A post insulator for a 12 kV disconnector has its strength in a glass-fibre rod, but the rod must never get wet. Design the weatherproof outside.

Measure from the lower end face. The post is 215 mm long and the rod 30 mm across. At each end a steel fitting is crimped on: a flange 52 mm across and 7 mm thick, then a barrel 46 mm across that reaches 48 mm from the end. The flanges' faces stay bare for bolting. We want at least 300 mm of surface path from steel to steel, in rain and dirt. The post leans 29 degrees. A moving rod passes beside it, so keep within 140 mm across. It will see sun, frost and the odd knock during installation. Quantity is 1,800 a year, three in each unit.

Silicone sheds water even when dirty and, over a primer, bonds to glass fibre and steel, so the finished rod with its fittings is cleaned and primed, and HTV silicone is injected onto it. No joint is left through which water could creep to the core.

The sheath runs from flange to flange, 7 to 208 mm. It covers both barrels with 3 mm of rubber, flush with the 52 mm flanges, and so seals the crimped joints. Between them the trunk is 40 mm, 5 mm over the rod.

Five sheds stand 28.5 mm apart, by turns 107 and 82 mm across. The small ones keep water that drips from one large shed from bridging to the next. The surface path comes to about 430 mm. At 107 mm the sheds stay well inside the 140 mm allowed.

The sheds thin toward rounded rims, so they leave a mould split along the axis and bend under a knock.

The part in CadQuery (millimetres):

```python
"""Post sheath."""

import cadquery as cq

POST_H = 215
POST_TRUNK, POST_SHEDS = 40, [(50.5 + 28.5 * k, d) for k, d in enumerate((107, 82, 107, 82, 107))]
POST_END = (52, 7, 46, 48)
POST_CORE = 30


def sheds(core, rows, under, over, tip):
    """Corners of weather sheds (height, diameter) on a core, from below."""
    return [c for z, d in rows for c in ((core / 2, z - under), (d / 2, z - tip / 2), (d / 2, z + tip / 2), (core / 2, z + over))]


flange, t, d, h = POST_END
r, tip = flange / 2, 2.5
ribs = sheds(POST_TRUNK, POST_SHEDS, 2.5, 7, tip)

# The half section (r, z), with the shed tips and roots rounded
corners = [
    (0, t),
    (r, t),
    (r, POST_SHEDS[0][0] - 2.5),
    *ribs[1:-1],
    (r, POST_SHEDS[-1][0] + 6),
    (r, POST_H - t),
    (0, POST_H - t),
]
tips = cq.selectors.BoxSelector((r + 1, t + 1, -1), (100, POST_H - t - 1, 1))
roots = cq.selectors.BoxSelector((POST_TRUNK / 2 - 1, t + 1, -1), (r + 1, POST_H - t - 1, 1))
section = (
    cq.Sketch()
    .polygon(corners + corners[:1])
    .vertices(tips)
    .fillet(tip * 0.45)
    .reset()
    .vertices(roots)
    .fillet(2)
    .reset()
)

body = cq.Workplane("XZ").placeSketch(section).revolve(360, (0, 0, 0), (0, 1, 0))

# The core's bore, and the room for the fitting at each end
bore = cq.Workplane("XY").circle(POST_CORE / 2).extrude(POST_H)
lower = cq.Workplane("XY").workplane(offset=t).circle(d / 2).extrude(h - t)
upper = cq.Workplane("XY").workplane(offset=POST_H - h).circle(d / 2).extrude(h - t)

result = body.cut(bore).cut(lower).cut(upper)
```
